At the outer end of each link of a lifting arm, a cross tube has to join the link to its pivot pin. The link is a steel box section 76.2 mm wide with 50 mm holes in both walls; with the reinforcing rings round them it measures 85.7 mm across. The pin is 34.97 mm in diameter and slides in by hand. Sleeves of 50 mm outside and 35.2 mm bore press on both ends of the tube and clamp it to the bearings. The side plates that hold those bearings stand 91.9 mm apart inside. The link loads the joint with up to 42 kN. The yearly need is 40.

The tube is turned from S355 bar, which welds to the link without special care. Its outside is 49.6 mm, so it drops into the 50 mm holes with 0.4 mm of play. The bore is 35 mm, honed after welding, because the heat draws it out of round and the pin must still slide in by hand.

The length is 87.9 mm. That leaves 2 mm to each side plate and stands about 1 mm proud of the reinforcing rings, so the sleeves press on the tube alone. The ends are faced square, since they set the line of the clamped stack, and every edge has a 1 mm lead-in.

The wall is 7.3 mm. The 42 kN spread over the bore makes only 42,000 / (35 x 87.9) = 14 MPa.

CAD program (OpenSCAD, mm):

```openscad
// Head boss.

$fn = 96;

T19 = 19.05;
LEAD = 1;  // lead-in chamfer on seats, pilots and pins
WELD_PLAY = 0.4;  // round a boss or hub in the plate that it is welded into
B30207_BORE = 35;
BOSS_D = 50;
BOSS_GAP = 2;
HEAD_WIDE = 130;

function boss_length(outside) = outside - 2 * (T19 + BOSS_GAP);

// A ring from z = 0, with a lead-in on every edge.
module sleeve(outside, bore, length, lead = LEAD) {
    r = outside / 2;
    b = bore / 2;
    rotate_extrude()
        polygon([
            [r - lead, 0], [r, lead], [r, length - lead], [r - lead, length],
            [b + lead, length], [b, length - lead], [b, lead], [b + lead, 0]
        ]);
}

module link_boss(outside) {
    sleeve(BOSS_D - WELD_PLAY, B30207_BORE, boss_length(outside));
}

link_boss(HEAD_WIDE);
```
